Design the fast shaft inside a rover's wheel drive. Distances are inboard from the axle's end face.

- 19.8 to 35: reducer input, 11 mm bore, 4 mm key, retained by an M3 end screw
- 38 to 46: front bearing, 12 mm bore, which takes all thrust
- 53 to 71: motor's magnet ring, 40 mm bore, bonded on from the inboard end
- 80.5 to 88.5: rear bearing, 12 mm bore, free to float in its housing
- 93 to 101: brake disc, 8 mm bore, 2 mm key
- 122 to 130: encoder ring, 8 mm bore, set screw

The motor gives 1.25 N m, 3.5 N m at peak, at up to 3,600 rpm. The brake holds 1 N m. The reducer thrusts with up to 164 N, either way. Condensation is possible inside. Four are needed each year.

Six bought parts set the diameters, so the order of steps is the main work: the shaft is thickest at the magnets and falls toward both ends, and everything slides on from its own side.

It is turned on a centre from 303 stainless, which cuts cleanly and won't rust in condensation. Strength isn't critical: 3.5 N m on the 11 mm end gives 13 MPa before the keyway's notch.

The magnet seat is 39.96 mm, with a 44 mm lip at its outboard end as a stop for bonding. Over 18 mm length the adhesive sees only 0.08 MPa at peak torque.

Both bearing journals are 12.01 mm for a light press. 16 mm shoulders locate the rings; the front shoulder takes thrust one way and the press fit the other. The inboard end is 7.98 mm, so brake and encoder slide on. Keyways have round ends, and the M3 thread is 8 mm deep.

The 11 mm end stops at 20.1 mm inboard, 0.3 mm short of the reducer input's face, so that the end screw's washer clamps the input. With a flush end the washer could land on the shaft and leave the input loose by the tolerances, under a thrust that reverses.

CAD program (CadQuery, mm):

```python
"""Rotor shaft. z runs outward from the axle's end face, so distances inboard are negative."""

import math
import cadquery as cq

PITCH = {2: 0.4, 3: 0.5, 4: 0.7, 5: 0.8, 6: 1, 8: 1.25, 12: 1, 22: 1, 25: 1.5}  # ISO metric threads; fine from 12
SLIP = 0.04
K5 = 0.01
WAVE_SEAT = -19.8
WAVE_SHAFT_END = WAVE_SEAT - 0.3  # short of the input's face, so that the end screw's washer clamps the input
WAVE_SHAFT = 11
WAVE_HUB = -35
BALL_BORE = 12
BALL_W = 8
BALL_JOURNAL = BALL_BORE + K5
STATOR_Z = -71
STATOR_L = 18
ROTOR_BORE = 40
PLATE_BACK = -46
CAN_END = -92
FLOAT_GAP = 1.5
CAN_FLOOR = CAN_END + 2 + FLOAT_GAP + BALL_W
BRAKE_BORE = 8
WAVE_KEY, BRAKE_KEY = (WAVE_SHAFT, 4, 10, -27.5, 2.5), (BRAKE_BORE, 2, 8, CAN_END - 5.5, 1.2)  # DIN 6885 A: shaft, width, length, place, depth
ROTOR_END_D = BRAKE_BORE - SLIP / 2
ROTOR_SHAFT = [(0, -132), (ROTOR_END_D / 2, -132, 0.5), (ROTOR_END_D / 2, CAN_END + 1), (BALL_JOURNAL / 2, CAN_END + 1, 0.5), (BALL_JOURNAL / 2, CAN_FLOOR), (8, CAN_FLOOR), (8, STATOR_Z),
               ((ROTOR_BORE - SLIP) / 2, STATOR_Z, 0.5), ((ROTOR_BORE - SLIP) / 2, STATOR_Z + STATOR_L), (22, STATOR_Z + STATOR_L), (22, -51), (8, -51), (8, PLATE_BACK),
               (BALL_JOURNAL / 2, PLATE_BACK), (BALL_JOURNAL / 2, WAVE_HUB), (WAVE_SHAFT / 2, WAVE_HUB), (WAVE_SHAFT / 2, WAVE_SHAFT_END, 0.5), (0, WAVE_SHAFT_END)]


def chamfered(profile):
    """The corners (radius, z) of a turned profile; a third number chamfers that corner."""
    points = []
    for k, p in enumerate(profile):
        for q in (profile[k - 1], profile[(k + 1) % len(profile)]) if len(p) > 2 else (p,):
            share = p[2] / math.dist(p[:2], q[:2]) if len(p) > 2 else 0
            points.append((p[0] + (q[0] - p[0]) * share, p[1] + (q[1] - p[1]) * share))
    return points


def drill(d, depth, z):
    return cq.Workplane("XY", origin=(0, 0, z)).circle(d / 2).extrude(-depth)


def tap(m, depth, z):
    """A blind thread, with its core hole three pitches deeper."""
    return drill(m, depth, z).union(drill(round(m - PITCH[m], 1), depth + 3 * PITCH[m], z))


def key_seat(shaft, width, length, z, depth):
    return cq.Workplane("YZ", origin=(shaft / 2 - depth, 0, z)).slot2D(length, width, 90).extrude(width)


shaft = cq.Workplane("XZ").polyline(chamfered(ROTOR_SHAFT)).close().revolve(360, (0, 0, 0), (0, 1, 0))
for key in (WAVE_KEY, BRAKE_KEY):
    shaft = shaft.cut(key_seat(*key))
shaft = shaft.cut(tap(3, 8, WAVE_SHAFT_END))

result = shaft
```
